A portable console hangs from a swinging handle on its side wall. Two of these posts hold the handle's ends.

- Wall: 1.2 mm painted steel. The post's position on it fixes the handle's side play, so it must locate within 0.2 mm.
- Handle end: a pin 3.8 mm in diameter and 7 mm long, parallel to the wall, with its axis 7 mm outside it. The pin must turn freely.
- Beside each handle eye, a 0.7 mm gap is kept for a wave washer that holds the handle folded. The face towards the eye must be flat.
- Inside the wall there is a clear space 13 mm in diameter and 15 mm deep.
- Load: 70 N on each post, straight out of the wall or across it.
- The post must not turn while it is being fixed. It is visible and handled, so it needs a bright finish that resists wear.
- Quantity: 4,000 a year.

Small, round, threaded and strong: that points to a turned part. I take free-cutting steel 11SMnPb30, turned in two chuckings, milled, cross-drilled and chromed.

The head is 9 mm in diameter and 11 mm long. A 4 mm cross bore 7 mm from the wall gives the pin 0.2 mm of play and leaves 2 mm of metal beyond it. Two flats, 7 mm apart, face the handle's eye and match the pin's length. They can't take a spanner while the nut is tightened: the handle's pins point away from each other, so they must be in both bores before the posts enter the wall, and the gap at the inner flat is then only 0.7 mm. With these alone, only the handle's pin would keep the post from turning. So the head has two more flats, 8 mm apart and parallel to the bore, from the collar to the end, for a spanner that comes in from the outer side. They leave 2 mm of metal on each side of the bore. A full 9 mm collar, 2 mm thick, bears on the wall.

A 6 mm spigot in a 6.3 mm wall hole locates the post within 0.15 mm. It is 1 mm long, shorter than the wall is thick, so the nut clamps the wall.

The M5 stud has a 3.9 mm relief. If it alone took the sideways load, 70 x 9.5 / 5.7 gives about 116 MPa, which this steel carries.

The part in CadQuery (millimetres):

```python
"""Handle post."""

import cadquery as cq

HANDLE_OUT = 7
POST_D, POST_L, POST_FLATS, POST_BORE, POST_COLLAR, POST_R = 9, 11, 7, 4, 2, 1
POST_SPANNER = 8  # across the flats that a spanner holds while the nut is tightened
POST_THREAD = 5
POST_STUD = 10
SPIGOT_D = 6
SPIGOT_L = 1
PITCH, RELIEF_W = {3: 0.5, 5: 0.8, 6: 1}, 1.5  # coarse threads, and the groove that they run out in


def stud(d, shoulder, tip):
    """A threaded end down along z, with a relief at its shoulder and a chamfered tip."""
    lead = 0.6 * PITCH[d]
    relief_r = d / 2 - 0.7 * PITCH[d]
    return (
        cq.Workplane("XZ")
        .polyline([
            (0, shoulder),
            (relief_r, shoulder),
            (relief_r, shoulder - RELIEF_W),
            (d / 2, shoulder - RELIEF_W),
            (d / 2, tip + lead),
            (d / 2 - lead, tip),
            (0, tip),
        ])
        .close()
        .revolve(360, (0, 0), (0, 1))
    )


post = cq.Workplane("XY").circle(POST_D / 2).extrude(POST_L).faces(">Z").edges().fillet(POST_R)
spigot = cq.Workplane("XY").circle(SPIGOT_D / 2).extrude(-SPIGOT_L)
post = post.union(spigot).union(stud(POST_THREAD, -SPIGOT_L, -POST_STUD))

flats = (
    cq.Workplane("XY", origin=(0, 0, POST_COLLAR))
    .pushPoints([(0, side * (POST_FLATS + POST_D) / 2) for side in (-1, 1)])
    .rect(POST_D, POST_D)
    .extrude(POST_L)
)
spanner_flats = (
    cq.Workplane("XY", origin=(0, 0, POST_COLLAR))
    .pushPoints([(side * (POST_SPANNER + POST_D) / 2, 0) for side in (-1, 1)])
    .rect(POST_D, POST_D)
    .extrude(POST_L)
)
bore = (
    cq.Workplane("XZ", origin=(0, 0, HANDLE_OUT))
    .circle(POST_BORE / 2)
    .extrude(POST_D / 2, both=True)
)

result = post.cut(flats).cut(spanner_flats).cut(bore)
```
